The rotor core of a servo motor is a 40 mm long pack of 0.5 mm sheets. Design the sheet that repeats 79 times in each pack; one end sheet is separate. That makes 2.37 million a year, so packs should leave the tool ready to handle.

From the shaft's axis outward: the knurled shaft seat is 28 mm across and has to carry 14.3 N m. Ten magnets, 16 mm wide and 3.5 thick at the middle, flat underneath and round on top, are glued round the core. They thin to about 2.5 mm at their edges. A 0.3 mm glass wrap covers them. The stator's bore is 64.5 mm, and the running gap must be 0.75. The magnets need an even pitch without a jig. Top speed is 3,000 rpm.

Working inward from the stator's bore gives the magnets' seat: 32.25 − 0.75 − 0.3 − 3.5 = 27.7 mm from the axis. The outline therefore has ten flats at that distance, stamped in M400-50A.

Each flat is 16.2 mm wide, 0.2 more than its magnet. Between two flats stands a nib 0.8 mm high and about 2 mm wide, which spaces the magnets evenly while the glue sets. It stays well below their 2.5 mm edges, so the wrap touches only magnets.

The bore is 27.92 mm, 0.08 tight on the knurled seat.

Five pegs, 2 mm across and half a sheet high, are half-sheared on a 21 mm radius. Each is 0.02 mm larger than the pit of the next sheet, so the die presses the pack together as it stamps. That radius leaves about 6 mm of steel on both sides of the pegs.

The part in CadQuery (millimetres):

```python
"""Rotor lamination."""

from math import cos, radians, sin
import cadquery as cq

ROTOR_SEAT_D = 28
SHEET = 0.5
INTERLOCK_D, INTERLOCK_H, INTERLOCK_TIGHT = 2, 0.25, 0.02  # half-sheared pegs, each pressed into the pit of the next sheet
POLES, FLAT_R, NIB_H, KNURL_TIGHT = 10, 27.7, 0.8, 0.08
ROTOR_INTERLOCK_R, ROTOR_INTERLOCK_COUNT = 21, 5
MAGNET_W = 16
MAGNET_PLAY = 0.2


def polar(radius, degrees):
    return radius * cos(radians(degrees)), radius * sin(radians(degrees))


def rotor_outline():
    """Ten flats for the magnets, with a nib between each two."""
    half, points = (MAGNET_W + MAGNET_PLAY) / 2, []
    for pole in range(POLES):
        c, s = polar(1, 360 * pole / POLES)
        for x, y in ((FLAT_R + NIB_H, -half), (FLAT_R, -half), (FLAT_R, half), (FLAT_R + NIB_H, half)):
            points.append((x * c - y * s, x * s + y * c))
    return points


ROTOR_INTERLOCKS = [polar(ROTOR_INTERLOCK_R, 360 * k / ROTOR_INTERLOCK_COUNT) for k in range(ROTOR_INTERLOCK_COUNT)]

pits = cq.Workplane("XY").pushPoints(ROTOR_INTERLOCKS).circle(INTERLOCK_D / 2).extrude(INTERLOCK_H)
pegs = (
    cq.Workplane("XY", origin=(0, 0, SHEET))
    .pushPoints(ROTOR_INTERLOCKS)
    .circle((INTERLOCK_D + INTERLOCK_TIGHT) / 2)
    .extrude(INTERLOCK_H)
)

lamination = (
    cq.Workplane("XY")
    .polyline(rotor_outline())
    .close()
    .moveTo(0, 0)
    .circle((ROTOR_SEAT_D - KNURL_TIGHT) / 2)
    .extrude(SHEET)
    .cut(pits)
    .union(pegs)
)

result = lamination
```
